Four cups hold a 320 kg glass pane, upright or flat. Design the rubber part that seals on the glass.

- It is bonded to a round aluminium plate, 232 mm in diameter and 10 mm thick.
- Air leaves through a port in that plate, 64 mm from the centre. A filter disc, 29 mm in diameter and 3 mm thick, sits in the rubber in front of it and must not touch the glass.
- The nearest neighbouring cup is 323 mm away, centre to centre.

Upright, each cup carries 785 N along the glass by friction alone. It must hold twice that at a friction of 0.5 and a vacuum of 60 kPa. The pump goes up to 72 kPa.

Expect dust, rain and the odd sharp edge. Cups wear and get replaced. First fit alone takes 1,600 a year.

Twice 785 N at a friction of 0.5 needs 3.14 kN of suction, which at 60 kPa is a seal 258 mm across. I make the lip 300 mm in diameter. Sealing at about 290, it pulls 4 kN, and 23 mm remains to the next cup.

That is enough on dry glass only. In rain, friction can fall to 0.2, and the cup then holds 0.79 kN: the 785 N with nothing to spare, and not twice that. A larger lip can't mend this, as it would have to seal 408 mm across. So the lifter needs a label: upright only with glass and cups wiped dry, and not in the rain. I ask the lift bar's designer for it: 35 x 120 mm, on the back of the bar, where the operator sees it however the pane is turned.

At 1,600 a year a compression mould pays. NBR is tough and bonds to aluminium. The mould parts at the lip's outer edge, clear of the sealing face.

The lip tapers from about 6 mm to 2 mm and stands 17 mm ahead of the ribs, so it seals first and then folds back. The glass comes to rest on ten ring-shaped ribs, 6 mm wide and 2 mm high, and a centre pad. They carry the friction. The gaps between them and 3 mm radial grooves lead air from the whole face to the port.

The filter is gripped in a 28.2 mm hole, 3 mm below the rib tops. A skirt, 4 mm thick, reaches 8 mm up the plate's rim and enlarges the bond.

CAD program (build123d, mm):

```python
"""Suction cup. The ribs carry the pane; the grooves between them lead the air to the filter."""

from build123d import *

CUP_D = 300
LIP_Y = -69
PLATE_D = 232
PLATE_Y = -46
WEB, RIB_H, RIB_W, RIB_FIRST, RIB_PITCH, RIBS, PAD_R, GROOVE = 4, 2, 6, 17, 9.5, 10, 13, 3
DISH_R, LIP_T = 112, 1.8
SKIRT, SKIRT_L = 4, 8
CUP_PORT_R = 64
CUP_FILTER_D = 29
CUP_FILTER_SEAT = 28.2  # the rubber grips the filter


def section(*points):
    """Half section to revolve about z, from points (diameter, z) or (diameter, z, chamfer)."""
    corners = [Vector(p[0] / 2, p[1]) for p in points]
    outline = []
    for k, (point, corner) in enumerate(zip(points, corners)):
        neighbours = corners[k - 1], corners[(k + 1) % len(corners)]
        outline += [corner + (n - corner).normalized() * point[2] for n in neighbours] if len(point) > 2 else [corner]
    return Plane.XZ * Face(Wire.make_polygon(outline))


def seal_section():
    lip, skirt = LIP_Y - PLATE_Y, PLATE_D + 2 * SKIRT
    return section((0, 0), (0, -WEB), (2 * DISH_R, -WEB), (CUP_D - LIP_T, lip), (CUP_D, lip + LIP_T), (skirt, -1), (skirt, SKIRT_L), (PLATE_D, SKIRT_L), (PLATE_D, 0))


rim = RIB_FIRST + RIBS * RIB_PITCH
middle = RIB_FIRST + RIBS / 2 * RIB_PITCH - (RIB_PITCH - RIB_W) / 2
second = RIB_FIRST + (RIB_PITCH + RIB_W) / 2
with BuildPart() as seal:
    revolve(seal_section(), Axis.Z)
    with BuildSketch(Plane.XY.offset(-WEB)):
        for k in reversed(range(RIBS)):
            Circle(RIB_FIRST + k * RIB_PITCH + RIB_W)
            Circle(RIB_FIRST + k * RIB_PITCH, mode=Mode.SUBTRACT)
        Circle(PAD_R)
        for inner, outer, first in ((0, rim, 0), (second, middle, 45), (middle, rim, 30), (middle, rim, 60)):
            with PolarLocations((inner + outer) / 2, 4, first):
                Rectangle(outer - inner, GROOVE, mode=Mode.SUBTRACT)
        with Locations((CUP_PORT_R, 0)):
            Circle(CUP_FILTER_D / 2 + 1.5, mode=Mode.SUBTRACT)
    extrude(amount=-RIB_H)
    with Locations((CUP_PORT_R, 0)):
        Hole(CUP_FILTER_SEAT / 2)

result = seal.part
```
